- Each of a coater's two shutters swings on a pivot on the chamber's rear wall. This part keeps a shutter on its pivot, and is undone by hand, without tools, when the shutter comes out for scrubbing.
- Datum: the pivot's shoulder, on its axis.
- Pivot: bronze, 5.95 mm across, ending in an M4 stud 4.3 long, whose first 1.1 is a plain neck.
- Shutter: has a 6.2 mm hole, and its front face lies 0.09 behind the shoulder. It must stay free to turn.
- Room: the pivots are 23 apart, and fingers must get between the parts on them. The moving stage passes 11 in front of the shoulder.
- Load: finger torque, and the light push of a swinging shutter.
- High vacuum, argon plasma, sputtered metal and carbon, which mustn't clog the thread.
- 600 a year, for 300 coaters.

A small hand nut does this job. I mill it from aluminium 6061-T6, because its outline is fluted, and leave it bare for the vacuum.

It is 17 mm across, which covers the shutter's 6.2 mm hole well and leaves 6 mm between the two knobs. Seven flutes, about 1.1 mm deep, give the fingers a hold without a tool. At 8 mm high it stays 3 mm clear of the passing stage.

The back is flat and tightens on the pivot's shoulder, not on the shutter, so the shutter keeps its play and turns freely.

The M4 thread is 5.4 mm deep, more than the stud's 4.3, so the knob seats before the stud reaches the end. The hole is blind, with about 1.5 mm of metal in front. A through hole would let coating onto the thread, and the knob would then be hard to undo.

A 1 mm cross hole vents the blind hole. Without it, the seated knob would shut in about 0.03 cm³ of air, which would seep out slowly and hold up every pump-down. The vent is drilled from the bottom of a flute into the blind hole, 5.5 mm from the back. There it opens past the stud's tip, and sideways, so hardly any coating gets to the thread. The little air round the stud's neck reaches it along the thread.

The model, in FreeCAD:

```python
"""Shutter knob."""

import FreeCAD as App
import Part
from FreeCAD import Vector
from math import cos, radians, sin

PITCH = {2: 0.4, 3: 0.5, 4: 0.7, 5: 0.8, 6: 1, 8: 1.25, 10: 1.5, 12: 1.75, 16: 2}  # coarse threads
FINE_RELIEF = 1.1  # the plain neck of the pivot's stud; the knob's thread is deeper than the stud by as much


def polar(r, angle):
    return r * cos(radians(angle)), r * sin(radians(angle))


def ring_of(r, count):
    return [polar(r, 360 * k / count) for k in range(count)]


PIVOT_STUD = 4.3
KNOB_D, KNOB_H, KNOB_FLUTE, KNOB_FLUTES = 17, 8, 8, ring_of(11.4, 7)
VENT_D, VENT_Z = 1, 5.5  # the blind hole pumps out here, past the stud's tip


def rod(d, z0, z1, x=0, y=0):
    return Part.makeCylinder(d / 2, z1 - z0, Vector(x, y, z0))


def core(d):
    return round(d - PITCH[d] + 0.001, 1)


def tap(d, depth, run_out):
    """Blind thread, with its core hole drilled further."""
    return rod(d, 0, depth).fuse(rod(core(d), 0, depth + run_out * PITCH[d]))


part = rod(KNOB_D, 0, KNOB_H)
part = part.cut([rod(KNOB_FLUTE, 0, KNOB_H, x, y) for x, y in KNOB_FLUTES])
part = part.cut(tap(4, PIVOT_STUD + FINE_RELIEF, run_out=1.6))
part = part.cut(Part.makeCylinder(VENT_D / 2, KNOB_D / 2, Vector(0, 0, VENT_Z), Vector(1, 0, 0)))  # from the bottom of the first flute

result = part.removeSplitter()
Part.show(result)
```
